The rod seal of a small hydraulic damper is pushed into its aluminium guide from the oil side. Something has to keep it there when the rod runs in and out. Quantity: 1,000 a year.

Datum is the guide's inner end face. The seal's room opens there with an 18 mm bore, which runs on at the same size. The lips of the U-cup point toward the opening and begin 2.3 mm inside it. The rod is 10 mm thick, moves 33 mm along its axis, and must not be touched. Oil at up to 130 bar must reach the lips freely from the opening. Nothing may stand out of the end face, because the piston's boss comes near. The only axial load is the seal's friction on the rod. Oil heat reaches about 80 °C.

Pressure is the same on both faces, so this ring only resists the seal's friction, and needs no thread or circlip groove. A press fit is enough. It is turned to 18.06 mm for the 18 mm bore and drilled, then parted from bar. In 7075-T6 it grows with the aluminium guide when the oil warms, so the grip stays.

It is 2 mm thick: flush with the end face, and still 0.3 mm clear of the lips, which must be free to spread. The bore is 11 mm. That leaves 0.5 mm all round the rod, enough to stay off it and to let oil through to the lips. A 0.3 mm chamfer on the leading edge starts the ring in its bore without shaving off a chip beside the seal.

The model, in build123d:

```python
"""Seal retainer. The guide's inner end face lies at z = 100, and z runs from there into the guide, toward the seal's lips."""

from math import hypot
from build123d import *

ROD_D = 10
GLAND_Z = (100, 112)


def corners(profile):
    """A lathe profile of (r, z), (r, z, chamfer) or (r, z, 0, radius of the arc that ends there), as (r, z, radius)."""
    points = []
    for before, (r, z, *more), after in zip(profile[-1:] + profile, profile, profile[1:] + profile[:1]):
        if more and more[0]:
            for other in (before, after):
                share = more[0] / hypot(other[0] - r, other[1] - z)
                points.append((r + (other[0] - r) * share, z + (other[1] - z) * share, 0))
        else:
            points.append((r, z, more[1] if len(more) > 1 else 0))
    return points


SEAL_Z = (GLAND_Z[0] + 2, GLAND_Z[0] + 7.3)
SEAL_RETAINER = [(ROD_D / 2 + 0.5, GLAND_Z[0]), (9.03, GLAND_Z[0]), (9.03, SEAL_Z[0], 0.3), (ROD_D / 2 + 0.5, SEAL_Z[0])]
profile = SEAL_RETAINER

points = corners(profile)
with BuildPart() as body:
    with BuildSketch(Plane.XZ):
        with BuildLine():
            for a, b in zip(points[-1:] + points, points):
                RadiusArc(a[:2], b[:2], b[2]) if b[2] else Line(a[:2], b[:2])
        make_face()
    revolve(axis=Axis.Z)

result = body.part
```
